This diaphragm seals boost air at 2.2 bar, oily and up to 120 °C, while rolling between a 38.5 mm piston and a 46.5 mm bore over 17 mm of travel. Heights are from the ledge at the bore's mouth, whose edge is rounded to 2 mm radius: at rest the piston's crown is at 17.8 mm, with a 2.4 mm corner radius, a rivet head 7.5 mm across and 1 mm high in its centre, and an open groove 1.5 mm deep just outside 10 mm radius; a steel stop meets the diaphragm at 19.8 mm with 92 N. The rim is shut in a groove 2 mm deep, reaching out to 27.85 mm radius, with a 1.4 mm throat on its inner side, and wants 20 to 30% squeeze. A 0.25 mm knitted cloth lines the piston side and carries the tension; 100,000 a year.

Fluorosilicone, a silicone rubber, stands both the oil and the heat. It is compression moulded straight onto the cloth, and the two make a wall of 0.8 mm. That is a fifth of the 4 mm between piston and bore, so the fold rolls freely. The cloth's load there is small: 0.22 N/mm² × 4 mm / 2 = 0.44 N/mm.

The sleeve is moulded as a slight cone that ends in a shallow fold. Its foot is wider than the piston, so the knit has less to stretch onto the bore.

The crown is 2 mm thick in all, which fills the height to the stop, cushions the return and bridges the open groove under pressure. A socket beneath it takes the rivet head, so the rubber is never pierced.

The bead is 1.5 mm wide and 2.55 mm tall. Shut in 2 mm, it is squeezed 22%, and it is too tall to pull out through the throat.

The part in OpenSCAD (millimetres):

```openscad
// Diaphragm. The rubber on the cloth. Its thick crown cushions the return and spans the open groove in the piston's crown; the groove that shuts the rim squeezes its bead by 22%.

$fn = 180;

CAN_R = 24.25;
CAN_H = 58.5;
SHELL_T = 1;
RECESS_DEPTH = 3.5;
CRIMP_Z = 33.2;
MOUTH_BEND = 1;
RIVET_D = 7.5;
RIVET_H = 1;
PISTON_R = 19.25;
PISTON_CORNER = 2.4;
// the diaphragm's bead
RIM_R = 26.9;
RIM_W = 1.5;
RIM_T = 2.55;
// its fold as moulded; the depth is before rounding
FOLD_R = 1.7;
FOLD_DEPTH = 3.3;
FOLD_SLOPE = 45;
// its crown, which runs out at the piston's corner
CUSHION_R = 14;
CUSHION_T = 2;
CLOTH_T = 0.25;
WEB_T = 0.8;  // cloth and rubber; a thinner coat doesn't fill the mould
SEAL_Z = CRIMP_Z + SHELL_T;
PISTON_Z = CAN_H - RECESS_DEPTH - SHELL_T - CUSHION_T;
CROWN_H = PISTON_Z - SEAL_Z;
MOUTH_R = CAN_R + MOUTH_BEND - (MOUTH_BEND + SHELL_T) * tan(FOLD_SLOPE / 2);
TOP_HAT = [
    [0, CROWN_H + RIVET_H],
    [RIVET_D / 2, CROWN_H + RIVET_H, 1],
    [RIVET_D / 2 + RIVET_H, CROWN_H, 1.5],
    [PISTON_R, CROWN_H, PISTON_CORNER],
    [MOUTH_R - FOLD_DEPTH / tan(FOLD_SLOPE), -FOLD_DEPTH, FOLD_R],
    [MOUTH_R, 0, MOUTH_BEND + SHELL_T],
    [RIM_R + RIM_W / 2, 0]
];

function unit(v) = v / norm(v);

// The arc of a radius that rounds the corner p between a and b, as points.
function arc(a, p, b, radius) =
    let (
        back = unit(a - p),
        ahead = unit(b - p),
        half = acos(back * ahead) / 2,
        center = p + unit(back + ahead) * (radius / sin(half)),
        start = p + back * (radius / tan(half)) - center,
        angle = atan2(start.y, start.x),
        sweep = sign(cross(ahead, back)) * (180 - 2 * half),
        steps = max(2, ceil($fn * abs(sweep) / 360))
    )
    [for (i = [0:steps])
        center + radius * [cos(angle + sweep * i / steps), sin(angle + sweep * i / steps)]];

// The half section of a solid round piece, through corners [r, z], rounded where they are [r, z, radius].
// The first corner is sharp.
module profile(corners) {
    points = [for (c = corners) [c.x, c.y]];
    n = len(points);
    polygon([
        for (i = [0:n - 1])
            each len(corners[i]) == 2
                ? [points[i]]
                : arc(points[i - 1], points[i], points[(i + 1) % n], corners[i][2])
    ]);
}

// The corners of TOP_HAT, moved out by a thickness.
function top_hat(thickness) =
    let (
        last = len(TOP_HAT) - 1,
        points = [for (c = TOP_HAT) [c.x, c.y]],
        normals = [for (i = [0:last - 1])
            let (d = points[i + 1] - points[i]) unit([-d.y, d.x])]
    )
    [for (i = [0:last])
        let (
            c = TOP_HAT[i],
            m = normals[max(i - 1, 0)],
            n = normals[min(i, last - 1)],
            q = points[i] + (m + n) * (thickness / (1 + m * n)),
            grow = cross(m, n) < 0 ? thickness : -thickness
        )
        len(c) == 2 ? q : [q.x, q.y, c[2] + grow]];

top = CROWN_H + CUSHION_T;
inner = RIM_R - RIM_W / 2;
outer = RIM_R + RIM_W / 2;

module web() {
    under = top_hat(CLOTH_T);
    over = top_hat(WEB_T);
    profile([
        each under,
        [outer, RIM_T, 0.7],
        [inner, RIM_T, 0.7],
        [inner, WEB_T, 0.4],
        for (i = [len(over) - 2:-1:0]) over[i]
    ]);
}

// the crown starts halfway into the web
module crown() {
    middle = top_hat(WEB_T / 2);
    profile([
        for (i = [0:2]) middle[i],
        [PISTON_R - WEB_T, CROWN_H + WEB_T / 2],
        [CUSHION_R, top, 2],
        [0, top]
    ]);
}

module diaphragm() {
    rotate_extrude()
        union() {
            web();
            crown();
        }
}

diaphragm();
```
